The hollow arm of a multirotor carries power to a connector at its motor end. A small wall must hold that connector and close the arm against rain. Datum: the arm's axis.

- The wall sits inside a tube of 28 mm bore, against the end of a plastic shank 27.7 mm outside and 24.9 mm inside; both are there to be glued to.
- The connector is 19 mm wide and 8 mm high with round ends. It snaps into a wall 1.5 mm thick and floats 0.3 mm all round. Its rim, 21 x 10 mm, lies inside the shank.
- Further out, the mating plug's leads pass below a motor mount whose underside is level with the axis.
- 2,400 a year.

The only real question is how low the connector sits. Its body is 8 mm high and has to stay under the level of the axis, so its centre must be at least 4 mm down, plus 0.3 mm of float. Going lower brings its rim against the shank's wall. At 4.5 mm down, the rim's furthest point is 12.1 mm from the axis, or 12.4 mm with the float, inside the shank's 12.45 mm. So 4.5 mm it is.

The rest follows: a 27.7 mm disc with 0.15 mm of glue room in the tube, and a window of 19.6 x 8.6 mm. At least 2.4 mm of land remains round the window, more than the 1.4 mm wall of the shank that is bonded to it.

The disc alone doesn't keep the rain out. The float leaves a gap of 0.3 mm round the connector, which its rim covers but doesn't seal. So the connector must be bedded in neutral-cure silicone under its rim when it is snapped in.

I rout the discs from 1.5 mm phenolic laminate. It insulates, bonds well to both neighbours and comes in the thickness that the connector's barbs need.

The model, in FreeCAD:

```python
"""Pod bulkhead. Drawn flat, with x upward. It carries the pod's socket and shuts the arm against rain."""

import FreeCAD as App
import Part
from FreeCAD import Vector

BOND = 0.15  # epoxy gap
TUBE_D = 30
TUBE_WALL = 1
ARM_SHANK_D = TUBE_D - 2 * (TUBE_WALL + BOND)  # what is bonded into either end of the tube
POD_SOCKET_Z = -4.5  # the speed controller's plug and its leads pass under the motor plate
WEB_T = 1.5  # carries a connector
CONN_W = 19
CONN_H = 8
CONN_FLOAT = 0.3  # all round in its window, so that the contacts find each other
CONN_WINDOW = (CONN_W + 2 * CONN_FLOAT, CONN_H + 2 * CONN_FLOAT)

# the window is a slot, long in y
r = CONN_WINDOW[1] / 2
y = CONN_WINDOW[0] / 2 - r  # centres of its round ends
x0 = POD_SOCKET_Z - r
x1 = POD_SOCKET_Z + r
outline = Part.Wire([
    Part.LineSegment(Vector(x1, -y, 0), Vector(x1, y, 0)).toShape(),
    Part.Arc(Vector(x1, y, 0), Vector(POD_SOCKET_Z, y + r, 0), Vector(x0, y, 0)).toShape(),
    Part.LineSegment(Vector(x0, y, 0), Vector(x0, -y, 0)).toShape(),
    Part.Arc(Vector(x0, -y, 0), Vector(POD_SOCKET_Z, -y - r, 0), Vector(x1, -y, 0)).toShape(),
])
window = Part.Face(outline).extrude(Vector(0, 0, WEB_T))

bulkhead = Part.makeCylinder(ARM_SHANK_D / 2, WEB_T).cut(window)

result = bulkhead
Part.show(result)
```
